- Holds a round oil tank, lying on its side, against the end of an aluminium block.
- Datum: the tank's axis and the block's end face.
- Tank shell: steel, 122 mm outside diameter, 2 mm wall; its open mouth is 0.4 mm from the block's face.
- Block: a flat face 130 mm square with four M6 threads on a 100 mm square. The screws carry 12 mm washers.
- A spigot on the block enters the shell, carries its weight and seals with an O-ring in the shell's bore. The shell's mouth is bored to size after this part has been joined to it.
- Load: the tank with 1.3 L of oil, about 2.5 kg, and knocks in transport. The tank is vented, so there is no pressure in it.
- The four screws are taken out to clean the strainer.
- Outdoors in rain, 1,200 a year.

Weight and sealing are both taken by the spigot, so this flange only has to keep the tank from sliding off, turning or tipping. The weight acts about 80 mm out from the block, which makes 2 N m and pulls the two upper screws with about 10 N each. That bends their lugs with only 3 MPa, which leaves ample room for knocks. It needs no machined sealing face, and flat sheet will do.

It is laser cut from 3 mm S235, which welds readily to the steel shell. The 122.3 mm opening slips over the shell with 0.15 mm all round, and a weld runs round the joint. Any distortion of the mouth is removed when the shell is bored afterwards.

The outline is a 130 mm disc with four lugs, 20 mm wide, round the screw holes. Between the lugs the ring is only 3.85 mm wide, because no screw pulls there. Fillets of 5 mm lead from ring to lug. Everything stays within the block's 130 mm face.

The holes are 6.6 mm for M6. They lie 70.7 mm from the axis, so a 12 mm washer stays 3.7 mm clear of the shell, which leaves room for the weld bead. The flange is powder coated together with the tank.

The model, in CadQuery:

```python
"""Tank flange."""

import math
import cadquery as cq

BOTH = (-1, 1)
M6_HOLE = 6.6
BLOCK = 130
FLANGE_SQUARE, FLANGE_LUG_W, FLANGE_LUG_FILLET = 100, 20, 5
FLANGE_BOLTS = [(a * FLANGE_SQUARE / 2, b * FLANGE_SQUARE / 2) for a in BOTH for b in BOTH]
TANK_D = 122
TANK_FLANGE_T = 3


def lugged_disc(d, thickness):
    """A disc with four drilled lugs."""
    disc = cq.Workplane("XY").circle(d / 2).extrude(thickness)
    lug_length = 2 * math.hypot(*FLANGE_BOLTS[0]) + FLANGE_LUG_W
    for a in (45, 135):
        disc = disc.union(cq.Workplane("XY").slot2D(lug_length, FLANGE_LUG_W, a).extrude(thickness))

    def lug_corner(edge):
        c = edge.Center()
        return abs(math.hypot(c.x, c.y) - d / 2) < 0.01 and abs(c.y) > 1

    disc = disc.edges("|Z").filter(lug_corner).fillet(FLANGE_LUG_FILLET)
    return (
        disc.faces(">Z")
        .workplane(origin=(0, 0, 0))
        .pushPoints(FLANGE_BOLTS)
        .hole(M6_HOLE)
    )


result = (
    lugged_disc(BLOCK, TANK_FLANGE_T)
    .faces(">Z")
    .workplane(origin=(0, 0, 0))
    .hole(TANK_D + 0.3)
)
```
